- Job: the removable seat in the end of a prosthetic forearm, into which the prosthetist laminates the wearer's socket. It also closes off the electrics above.
- Datum: centre of the forearm's open end, z up the forearm, y to the back.
- Forearm inside: about 81 × 79 mm at z 14, narrowing to 72 × 68 at z 58. A foam strip 2 mm thick lines it from z 45 to 50.
- Above: a flat face at z 65 with M3 threads at (-24, 1), (16, 1), (0, 19). The battery's hatch and its screw heads hang from it down to z 61.35, and the slack of the sensors' leads lies coiled on top of this piece.
- Two muscle sensors, 18 × 27 × 5 mm on 2 mm pads, lie against the arm at front and back. Their 1.6 mm leads must reach the space above without a hole through this piece.
- The laminate must not pull out. It leaves the three screws bare, as they are undone from inside the socket.
- Load: 10 N at a fingertip, 308 mm above that face.
- Sweat inside, rain outside, skin close by; taken off for washing.
- 50 a year.

The cup must seal, carry a bending load and still come off. I let its rim bear in the forearm with 0.3 mm of clearance, so the screws take a side push first, and the rim joins them once the cup has tipped by that much. From there it tapers away from the wall and wedges into the foam, squeezing it by about 0.6 mm.

The wall is 1.4 mm, thinning to 1 mm at the edge of the mouth, and the floor 2 mm, as the laminate stiffens it later. A bead 1.2 mm high inside the mouth keeps the laminate from pulling out.

Three bosses reach up to z 65. Their screw seats have a small groove for an O-ring, while the screw's collar bears on the nylon round it.

Inside are two flats for the sensors. Their leads go round the rim and up open grooves in the outside, which they fill flush under the foam, so no lead pierces the cup.

PA12 by nylon powder printing suits the tapering oval. The surface is smoothed, because it lies near the skin.

CAD program (build123d, mm):

```python
"""Socket cup. The closed end of the wearer's socket: its rim bears in the cuff, and with the cuff's seal it keeps sweat and rain from the electrics."""

import math
from build123d import *

GAP = 0.3
CLEAR_D = 3.2
HEAD_ROOM = 6.2
COLLAR_D = 6.9
WALL = 2
SHELL = [(0, -43.5, 43, -42.5, 42.5, 2), (17, -42.5, 42, -41.5, 41, 2), (36, -41.7, 39.2, -39.5, 38.5, 2), (75, -40.2, 31.5, -35.5, 32, 2), (114, -39, 24.3, -31, 25.5, 2),
         (134, -38.3, 21.5, -30, 22.5, 2.1), (150, -37.7, 21, -30.5, 20, 2.2), (166, -38, 23, -34, 18.5, (2.3, 2.3, 2.4, 2.3)), (183, -39.5, 31.5, -36.5, 17.5, (2.5, 2.6, 2.6, 2.4)),
         (200, -40.5, 41, -33.5, 17, (2.9, 3.1, 2.8, 2.6)), (218, -41, 40.5, -30.5, 17, (3.8, 4, 3.6, 3.4)), (236, -42.3, 38.5, -30, 17.5, (4.8, 4.8, 4.4, 4.4)), (252, -43.5, 37.5, -30, 17.5, (5, 4.8, 4.4, 4.6)),
         (270, -44.5, 37.5, -30, 17.5, (5, 4.8, 4.4, 4.6))]
BOSS_D = 9  # the three screw bosses are made 1.4 mm wider than this
FOAM_T, FOAM_SQUEEZE = 2, 0.6  # the closed-cell strip that seals the cup: its free thickness, and how far the cup squeezes it
CUP_Z, CUP_WALL, CUP_FLOOR, CUP_ROUND, BEAD_L, BEAD_H = (14, 58), 1.4, 2, 6, 4, 1.2
CUP_SCREWS, CUP_GRIP = [(-24, 1), (16, 1), (0, 19)], 4
O_RING_GROOVE = (5.4, 0.8)
SEAL_Z = (45, 50)  # the cup's rim bears in the cuff; from there it tapers off the wall, and wedges into the seal
SENSOR = (18, 27, 5)
SENSOR_SEATS = {"extensor": ((-1.5, 35.1, 36), 0, 10), "flexor": ((-1.5, -36.3, 36), 180, 7.5)}  # on the cup's outside, turn, and the wall's lean
SEAT_DEPTH, SENSOR_CABLE = 3.6, 1.6  # a lead runs down an open groove in the cup's outside, and in round its rim
GROOVE_DEPTH, GROOVE_LEAN = 1.7, 1.6  # the groove is round and as wide as its lead; it leans outward, so that the lead fills it flush under the cuff's seal
BULKHEAD_Z = (65, 69)
SEAT_AT = {name: Pos(at) * Rot(0, 0, turn) * Rot(90 + lean, 0, 0) for name, (at, turn, lean) in SENSOR_SEATS.items()}
GROOVE_AT = {name: at * Pos(0, 0, GROOVE_DEPTH - SENSOR_CABLE / 2) * Rot(-GROOVE_LEAN, 0, 0) for name, at in SEAT_AT.items()}
CUP_SEATS = [Pos(*at, BULKHEAD_Z[0] - CUP_GRIP) for at in CUP_SCREWS]


def flowing(rows, count):
    """Rows at even steps, on smooth curves through the given ones that never overshoot them."""
    rows = [(*r[:5], *(r[5] if isinstance(r[5], tuple) else [r[5]] * 4)) for r in rows]
    steps = [math.hypot(b[0] - a[0], max(abs(v - u) for u, v in zip(a[1:5], b[1:5]))) for a, b in zip(rows, rows[1:])]
    rates = [[(v - u) / h for u, v in zip(a, b)] for a, b, h in zip(rows, rows[1:], steps)]
    slopes = [rates[0], *([2 * p * q / (p + q) if p * q > 0 else 0 for p, q in zip(a, b)] for a, b in zip(rates, rates[1:])), rates[-1]]
    out = []
    for i in range(count):
        s, k = i * sum(steps) / (count - 1), 0
        while k < len(steps) - 1 and s > steps[k]:
            s, k = s - steps[k], k + 1
        t, h = s / steps[k], steps[k]
        out.append([(1 + 2 * t) * (1 - t) ** 2 * a + t * (1 - t) ** 2 * h * p + t * t * (3 - 2 * t) * b + t * t * (t - 1) * h * q for a, b, p, q in zip(rows[k], rows[k + 1], slopes[k], slopes[k + 1])])
    return out


def outline(points, radius=0, corners=None, discs=()):
    """A polygon with rounded corners (all, or those at the points given), joined with discs (centre, radius)."""
    with BuildSketch(mode=Mode.PRIVATE) as sketch:
        if points:
            area = sum(a[0] * b[1] - a[1] * b[0] for a, b in zip(points, [*points[1:], points[0]]))
            Polygon(*(points if area > 0 else points[::-1]), align=None)
        if radius:
            fillet([v for v in sketch.vertices() if corners is None or any(math.dist((v.X, v.Y), c) < 0.01 for c in corners)], radius)
        for centre, r in discs:
            with Locations(centre):
                Circle(r)
    return sketch.sketch


def strut(*discs):
    """Discs (centre, radius), each joined to the next by their tangents."""
    with BuildSketch(mode=Mode.PRIVATE) as sketch:
        for (a, ra), (b, rb) in zip(discs, discs[1:]):
            way, spread = math.atan2(b[1] - a[1], b[0] - a[0]), math.acos((ra - rb) / math.dist(a, b))
            rim = lambda c, r, turn: (c[0] + r * math.cos(way + turn), c[1] + r * math.sin(way + turn))
            with BuildLine():
                ThreePointArc(rim(a, ra, spread), rim(a, ra, math.pi), rim(a, ra, -spread))
                Line(rim(a, ra, -spread), rim(b, rb, -spread))
                ThreePointArc(rim(b, rb, -spread), rim(b, rb, 0), rim(b, rb, spread))
                Line(rim(b, rb, spread), rim(a, ra, spread))
            make_face()
    return sketch.sketch


def plate(sketch, x0, x1, edge=0, at=Location(), plane=Plane.YZ):
    """A side view drawn out from x0 to x1, with its two rims rounded."""
    with BuildPart(mode=Mode.PRIVATE) as part:
        extrude(plane.offset(x0) * sketch, amount=x1 - x0, dir=plane.z_dir)
        if edge:
            sides = part.faces().filter_by(plane)
            fillet([e for face in sides for e in face.edges()], edge)
    return part.part.moved(at)


def disc(centre, r):
    return outline((), discs=[(centre, r)])


def block(x, y, z, radius=0):
    """A box between two values of x, y and z, its upright edges rounded."""
    return plate(outline([(x[0], y[0]), (x[1], y[0]), (x[1], y[1]), (x[0], y[1])], radius), *z, plane=Plane.XY)


def shaft(place, d, z0, z1):
    return plate(disc((0, 0), d / 2), z0, z1, at=place, plane=Plane.XY)


def counterbore(place, grip, room=HEAD_ROOM):
    """A screw's clearance hole from its seat along the place's z, and the room for its head."""
    with BuildPart(mode=Mode.PRIVATE) as part:
        revolve(Plane.XZ * outline([(0, -10), (room / 2, -10), (room / 2, 0), (CLEAR_D / 2 + 0.1, 0), (CLEAR_D / 2 + 0.1, grip + 0.2), (0, grip + 0.2)]), Axis.Z)
    return part.part.moved(place)


def cut(*solids):
    add(list(solids), mode=Mode.SUBTRACT)


def cuff(z, inset):
    """The forearm's section at z, that far inside its skin."""
    _, x0, x1, y0, y1, *_ = min(flowing(SHELL, 1000), key=lambda row: abs(row[0] - z))
    with BuildSketch(Plane.XY.offset(z), mode=Mode.PRIVATE) as sketch:
        with Locations(((x0 + x1) / 2, (y0 + y1) / 2)):
            Ellipse((x1 - x0) / 2 - inset, (y1 - y0) / 2 - inset)
    return sketch.sketch


(z0, z1), r, flat = CUP_Z, SENSOR_CABLE / 2, SENSOR[0] / 2 + 1
inset = lambda z: WALL + GAP + (FOAM_T - FOAM_SQUEEZE - GAP) * (z - z0) / (sum(SEAL_Z) / 2 - z0)
sections = lambda low, high, wall: [cuff(z, inset(z) + wall) for z in (low + (high - low) * k / 3 for k in range(4))]
with BuildPart() as hollow:
    loft(sections(z0 + BEAD_L, z1 - CUP_FLOOR, CUP_WALL))
    fillet(hollow.edges().sort_by(Axis.Z)[-1], CUP_ROUND - CUP_WALL)
    loft([cuff(z0, inset(z0) + CUP_WALL - 0.4), cuff(z0 + BEAD_L, inset(z0 + BEAD_L) + CUP_WALL + BEAD_H)])
    cut(*[block((-flat, flat), (z0 - z1, z1 - z0), (-2, SEAT_DEPTH)).moved(at) for at in SEAT_AT.values()])
with BuildPart() as part:
    loft(sections(z0, z1, 0))
    fillet(part.edges().sort_by(Axis.Z)[-1], CUP_ROUND)
    add([shaft(Pos(*at), BOSS_D + 1.4, z1 - 1, BULKHEAD_Z[0]) for at in CUP_SCREWS])
    cut(hollow.part)
    cut(*[plate(strut(((0, 0), r), ((0, -3), r)), z0 - z1, z1 - z0, at=at, plane=Plane.XZ) for at in GROOVE_AT.values()])
    cut(*[counterbore(at, CUP_GRIP, COLLAR_D + 0.5) for at in CUP_SEATS])
    cut(*[shaft(at, O_RING_GROOVE[0], -1, O_RING_GROOVE[1]) for at in CUP_SEATS])

result = part.part
```
